Two upright pipes carry a camera arm on a vehicle. Their tops must be tied to each other and to a brace behind them.

- Pipe tops: each ends in a socket with a flange 112 mm in diameter and 12 mm thick, with four clearance holes for M8 on a 92 mm circle. The sockets are 304 mm apart, and their screws come from below.
- Brace: it hangs from two pipe couplers below the part, which hold their pipe with its axis 40 mm under the part's lower face. Each takes an M12 screw from above, 90 mm either side of the middle and 140 mm behind the line of the pipes.
- Loads at the couplers, together: 1.2 kN lengthwise and 1.2 kN vertically.
- It is taken off whenever the arm is changed, three metres up, so loose nuts are unwelcome.
- Six a year, used in all weathers.

To do without nuts, the plate itself is threaded: eight M8 holes through 12 mm of 6061-T6. An M8 × 20 screw passes the 12 mm flange and has 8 mm of thread left to grip. These screws stay in when the arm is changed: the plate lifts off with both sockets, once the set screws that hold them to the pipes are slackened.

The front part is 428 × 120 mm, which covers both flanges with 4 to 6 mm to spare. Behind it the plate tapers to the two 13 mm coupler holes, each 28 mm from the rear edge. The lengthwise load runs along the plate, where it is very stiff, but acts on the pipe's axis, 46 mm below the plate's middle, and so bends it too: 1.2 kN × 46 mm = 55 N m. The vertical load bends it at the flanges' rear edge: 1.2 kN × 84 mm = 101 N m. Together they make 156 N m on 6,670 mm³, or 23 MPa, a tenth of the alloy's yield strength of 240 MPa.

A window of 150 × 120 mm saves about 0.6 kg from a part that is lifted overhead. The plate is milled, drilled and tapped, and left bare, as the alloy stands the weather.

The part in OpenSCAD (millimetres):

```openscad
// Top bridge.

$fn = 96;

SIDES = [-1, 1];
CLEAR_12 = 13;
POST_SPAN = 152;
SOCKET_CIRCLE = 92;
BRIDGE_T = 12;
BRIDGE_BACK = 140;
BRIDGE_COUPLERS = 90;

function polar(r, angle) = [r * cos(angle), r * sin(angle)];

function bolt_circle(d, count, start = 45) =
    [for (k = [0 : count - 1]) polar(d / 2, start + k * 360 / count)];

// A whole outline from its +x half.
function both_sides(half) = concat(
    half,
    [for (i = [len(half) - 1 : -1 : 0]) if (half[i][0] != 0) [-half[i][0], half[i][1]]]
);

// A closed convex outline with its corners rounded to r.
module outline(points, r) {
    offset(r = r) offset(delta = -r) polygon(points);
}

module holes(points, d) {
    for (p = points) translate(p) circle(d = d);
}

SOCKET_HOLES = bolt_circle(SOCKET_CIRCLE, 4);
POST_HOLES = [for (s = SIDES, p = SOCKET_HOLES) [s * POST_SPAN + p[0], p[1]]];

linear_extrude(height = BRIDGE_T)
difference() {
    outline(both_sides([
        [POST_SPAN + 62, -60],
        [POST_SPAN + 62, 60],
        [BRIDGE_COUPLERS + 30, BRIDGE_BACK + 28]
    ]), 14);
    translate([0, 45])
        offset(r = 20) square([150 - 2 * 20, 120 - 2 * 20], center = true);
    holes(POST_HOLES, 8);
    holes(both_sides([[BRIDGE_COUPLERS, BRIDGE_BACK]]), CLEAR_12);
}
```
